- The end piece of a push-pull link that turns a pair of tail fins on a model submarine. Each link has one at either end.
- Datum: the middle of the near eye.
- Eyes: metal tongues 2 mm thick, with 1.7 mm holes countersunk to 2.9 mm on both faces. The far eye lies 242.1 mm along and 13.1 mm across, in the direction of the holes' axes, which are parallel.
- Between the two ends runs a straight tube, 213 mm long, with a 2 mm bore.
- Force: 46 N, push and pull. The eye turns on this piece by about ±30°.
- It must go in without loose fasteners, as the tail is cramped.
- Flooded with fresh or pool water.
- 4,000 a year.

With no room for a pin and clip, the wire is its own pin: a Z-bend is tilted through the eye and cannot fall out once the link is straight. The eye takes 1.6 mm wire.

The Z steps 6.4 mm between wire centres, which leaves 1.4 mm on each side of the tongue for the 2 mm bends. The pull therefore acts 3.2 mm beside the straight part: 46 N x 3.2 mm on a section modulus of 0.40 mm³ gives about 370 MPa. That calls for hard-drawn spring wire. 301 stainless stands fresh water; chlorine can pit it, so it wants a rinse after the pool.

The eyes are offset, so the long leg leaves the Z at 4.6° (19.5 mm in 242 mm). Two like ends then line up in one straight tube. The leg is 35 mm long, with 20 mm in the tube; the glue there carries under 0.5 MPa.

The model, in CadQuery:

```python
"""Link end."""

from math import atan2, cos, degrees, hypot, radians, sin, sqrt
import cadquery as cq

FIN_X = 96  # the stocks lie ahead of the centre of pressure, so the fins trail
SERVO_TRAY_Z = 8.5
CRANK = 10  # of yoke and servo horn alike
YOKE_HUB = (14.5, 19.5)
TONGUE_T = 2
WIRE_D = 1.6
WIRE_BEND = 2
Z_STEP = 3.2
Z_TAIL = 5.2
LINK_END_L = 35
EYE_PIN = 12.8
EYE_GRIP = 6
PUSHROD_L = 48.8
SERVO_X, SERVO_Y, SERVO_LINK_L = 426, 31.5, 26.3  # the servos' output shafts, and the length of the link from each horn to its pushrod
SERVO_EAR = (54, 2.5)
SERVO_Z, HORN_Z = SERVO_TRAY_Z - SERVO_EAR[1], 15  # the servos hang under their trays and come out downward; the horn is measured from the ears' underside
PUSHROD_Y, PUSHROD_Z = SERVO_Y - CRANK, SERVO_Z + HORN_Z
DRY_EYE_X = SERVO_X - SERVO_LINK_L - EYE_PIN
WET_EYE_X = DRY_EYE_X + 2 * EYE_GRIP - PUSHROD_L
CRANK_Y = -YOKE_HUB[0] + TONGUE_T / 2
LINK_RUN = WET_EYE_X - EYE_PIN - FIN_X
LINK_RISE = (PUSHROD_Z + PUSHROD_Y) / sqrt(2) - CRANK
LINK_OFFSET = (PUSHROD_Z - PUSHROD_Y) / sqrt(2) - CRANK_Y


def polar(r, angle, centre=(0, 0)):
    return centre[0] + r * cos(radians(angle)), centre[1] + r * sin(radians(angle))


Z_BEND = [(-Z_TAIL, Z_STEP), (0, Z_STEP), (0, -Z_STEP)]  # the corners of a wire's end; its pin lies along y
LINK_SPAN = hypot(LINK_RUN, LINK_RISE)
LINK_SLANT = degrees(atan2(LINK_OFFSET + 2 * Z_STEP, LINK_SPAN))
LINK_END = Z_BEND + [polar(LINK_END_L, LINK_SLANT, Z_BEND[-1])]
corners = LINK_END

path = cq.Wire.makePolygon([cq.Vector(x, y, 0) for x, y in corners]).fillet(WIRE_BEND)
link = cq.Workplane("YZ", origin=(*corners[0], 0)).circle(WIRE_D / 2).sweep(path)

result = link
```
